Behind the two fans of a plug-in module, a guard must keep fingers off the rotors and stop the fans from moving back. Datum: the middle of the sleeve's section, y back from the guard's face toward the fans, in mm.
- Fans: axes at x ±20.5, bore 38.2. The nearest rotor is 3.2 ahead of the guard's face.
- Rubber beads of radius 19.6 round each axis press on that face, with 50 N in all.
- Sleeve inside: 84.7 wide, floor at z -21.7, open at the top during assembly.
- Its walls have slits 1 wide, open at the top and reaching down to z 11.35. Its floor has a slit 7.3 x 1 at mid-width. All slits end at y 0.76.
- The walls have 3.3 rivet holes at y 8.6, z -2.
- Cables of 3.4 pass in both upper corners, outside x ±36 and above z 18.2.
- ISO 13857 applies. Air resistance should be low.
- Volume: 40,000 a year.

ISO 13857 allows slots up to 4 wide when the hazard is at least 2 away. Here it is 3.2, so I use the full 4. Three ring slots round each axis, out to radius 18.5, are parted by 1.2 webs and six spokes. They leave about two thirds of the bore open, and the beads land on solid metal outside them.

The part is a pan of 0.76 galvanised steel from a progressive die. Flanges at top and bottom, 4 deep, stiffen the plate against the fans' push. Legs at the sides reach 15 back and carry the rivet holes.

Two ears and a lower tab drop into the sleeve's slits from above. The slits' rear ends then take the push at once, and the guard stays in place until it is riveted.

The sides clear the walls by 0.15. The plate stops at z 16 beside the top flange, which leaves the upper corners free for the cables.

The model, in FreeCAD:

```python
"""Inlet guard. A pan: the fans' rubber beads press on its back, z = 0. Two ears and a tab hold it in the sleeve's slits until it is riveted.

Here z runs back and y up; they are the brief's y and z."""

import math

import FreeCAD as App
import Part
from FreeCAD import Vector

WIDTH = 88
HEIGHT = 45
T = 0.76  # sheet, and the inside radius of its bends
PLAY = 0.15  # a side, between sheets that nest
OUTER, INNER, MID = WIDTH / 2, WIDTH / 2 - 2 * T - PLAY, HEIGHT / 2
RELIEF = 2.3  # at the ends of bends
STOP_Y = 22
UNDER_HOLE = 3.3  # in the inner parts, for the scatter of their bends
GUARD_RIVET = (99, 20.5)
ROOM_H = HEIGHT - 2 * T
FRAME_L = 8
FAN = 40
FAN_L = 56
FAN_X = 20.5
FANS = [(-FAN_X, 0), (FAN_X, 0)]
MOUNT_T = 1.3
BEAD_H = 1.2
SQUEEZE = 0.3
LEAD_WAY = (36, 18.2)
VENT_Y = STOP_Y + FRAME_L
FAN_Y = VENT_Y + MOUNT_T + BEAD_H - SQUEEZE  # the fans' outlet
GUARD_Y = 2 * FAN_Y + FAN_L - VENT_Y
GUARD_LEG = 15
GUARD_FLANGE = 4
GUARD_TAB = 7
GUARD_EAR = (11.5, 16)
GUARD_R, GUARD_SLOT, GUARD_WEB = 18.5, 4, 1.2  # ISO 13857: slots up to 4 wide, 2 or more from the rotor


def bent(u0, u1, height, t=T, r=T):
    """U section of bent sheet, from its outer sides and the height of its legs."""
    b = r + t  # outside radius of the bends
    outer_mid = b - b * math.sqrt(0.5)
    inner_mid = b - r * math.sqrt(0.5)

    def line(start, end):
        return Part.LineSegment(Vector(start[0], 0, start[1]), Vector(end[0], 0, end[1])).toShape()

    def arc(start, mid, end):
        return Part.Arc(*[Vector(u, 0, z) for u, z in (start, mid, end)]).toShape()

    return Part.Face(Part.Wire([
        line((u0, height), (u0, b)),
        arc((u0, b), (u0 + outer_mid, outer_mid), (u0 + b, 0)),
        line((u0 + b, 0), (u1 - b, 0)),
        arc((u1 - b, 0), (u1 - outer_mid, outer_mid), (u1, b)),
        line((u1, b), (u1, height)),
        line((u1, height), (u1 - t, height)),
        line((u1 - t, height), (u1 - t, b)),
        arc((u1 - t, b), (u1 - inner_mid, inner_mid), (u1 - b, t)),
        line((u1 - b, t), (u0 + b, t)),
        arc((u0 + b, t), (u0 + inner_mid, inner_mid), (u0 + t, b)),
        line((u0 + t, b), (u0 + t, height)),
        line((u0 + t, height), (u0, height)),
    ]))


x, low, high = INNER - PLAY, -ROOM_H / 2, ROOM_H / 2 - PLAY

# rear stop of the fans, and finger guard at their inlet
legs = bent(-x, x, GUARD_LEG).extrude(Vector(0, sum(GUARD_EAR) - 2, 0))
legs = legs.translated(Vector(0, -GUARD_EAR[1], 0))
flange_x = LEAD_WAY[0] - 1.5
flanges = bent(low, high, GUARD_FLANGE).rotated(Vector(0, 0, 0), Vector(0, 0, 1), 90)
flanges = flanges.extrude(Vector(2 * flange_x, 0, 0)).translated(Vector(-flange_x, 0, 0))
tab_relief = Part.makeBox(
    GUARD_TAB + 3, 2 * RELIEF, GUARD_FLANGE, Vector(-(GUARD_TAB + 3) / 2, low - RELIEF, 0)
)

# back, with the ears and the tab
tab_end = low - T + 0.1
back = [
    Part.makeBox(2 * (x - RELIEF), 2 * GUARD_EAR[1], T, Vector(RELIEF - x, -GUARD_EAR[1], 0)),
    Part.makeBox(2 * (INNER + T), GUARD_EAR[1] - GUARD_EAR[0], T, Vector(-INNER - T, GUARD_EAR[0], 0)),
    Part.makeBox(GUARD_TAB, -tab_end, T, Vector(-GUARD_TAB / 2, tab_end, 0)),
]
guard = legs.fuse(flanges).cut(tab_relief).multiFuse(back).removeSplitter()

# slots behind one fan
rings = []
for ring in range(3):
    radius = GUARD_R - ring * (GUARD_SLOT + GUARD_WEB)
    rings.append(Part.makeCylinder(radius, T).cut(Part.makeCylinder(radius - GUARD_SLOT, T)))
slots = rings[0].multiFuse(rings[1:])
web = Part.makeBox(FAN, GUARD_WEB, T, Vector(-FAN / 2, -GUARD_WEB / 2, 0))
for angle in (0, 60, 120):
    slots = slots.cut(web.rotated(Vector(0, 0, 0), Vector(0, 0, 1), angle))
for fan in FANS:
    guard = guard.cut(slots.translated(Vector(*fan, 0)))

rivet_holes = Part.makeCylinder(
    UNDER_HOLE / 2,
    2 * OUTER,
    Vector(-OUTER, GUARD_RIVET[1] - MID, GUARD_RIVET[0] - GUARD_Y),
    Vector(1, 0, 0),
)
result = guard.cut(rivet_holes)
Part.show(result)
```
